A toothed shutter turns under the outlet of our drone's fertiliser hopper. Something has to cover its teeth, keep it from lifting and give the seals a face on both sides. That's your part; 200 a year.

Datum is the shutter's axis. Above is the hopper's flat face, 146 mm across with a 100 mm outlet, and a rubber gasket glued to your top. Below, a rim 116 to 121 mm across and six posts hold you 1.7 mm above the shutter, whose teeth reach radius 57. A 2 mm soft ring, 100 mm inside and 109 mm outside, is glued to your underside and rubs on the shutter.

Six M4 screws pass through on a 128 mm circle, at 30° and every 60°. They end in rivet nuts in the hopper, whose heads, 9 mm across and 1 mm high, reach through the gasket and bear on your top. The rim is missing for 30 mm at 60°, where a pinion meshes; its screw heads come in to radius 74.1. Granules and brine run past.

All its faces are flat and parallel, so this is a ring of 2 mm 5052 sheet, an alloy that resists brine well, laser-cut and tumbled.

The bore is 100 mm, equal to the outlet, so the ring adds no ledge for granules to rest on. The outside is 146 mm, equal to the hopper's face, and passes the pinion's screw heads by 1.1 mm. Between those it covers the shutter's teeth completely.

Resting on rim and posts, it holds the soft ring squeezed by 0.3 mm, enough to keep dust from the teeth without clamping the shutter. If the shutter lifts, it meets that ring and then this one.

The 2 mm thickness lets it bridge the 30 mm gap in the rim. Six 4.5 mm holes pass the screws, whose clamping force goes straight down into the posts.

CAD program (FreeCAD, mm):

```python
"""Gate flange."""

import math
import FreeCAD as App
import Part
from FreeCAD import Vector

CLEAR = {3: 3.4, 4: 4.5, 5: 5.5, 6: 6.6}
OUTLET_D = 100
OUTLET_FLANGE = 146
OUTLET_PCD = 128
FLANGE_T = 2


def swung(x, y, degrees):
    c, s = math.cos(math.radians(degrees)), math.sin(math.radians(degrees))
    return x * c - y * s, x * s + y * c


def ring(radius, count, start=0):
    return [swung(radius, 0, start + 360 * k / count) for k in range(count)]


def holes(points, d, depth, level=0):
    """Holes that go into the work behind the plane."""
    return [Part.makeCylinder(d / 2, depth, Vector(x, y, level - depth)) for x, y in points]


def tube(d, wall, length):
    return Part.makeCylinder(d / 2, length).cut(Part.makeCylinder(d / 2 - wall, length))


OUTLET_BOLTS = ring(OUTLET_PCD / 2, 6, 30)
thickness = FLANGE_T
hole = CLEAR[4]
outside = OUTLET_FLANGE

piece = tube(outside, (outside - OUTLET_D) / 2, thickness)
piece = piece.cut(holes(OUTLET_BOLTS, hole, thickness, thickness))

result = piece
Part.show(result)
```
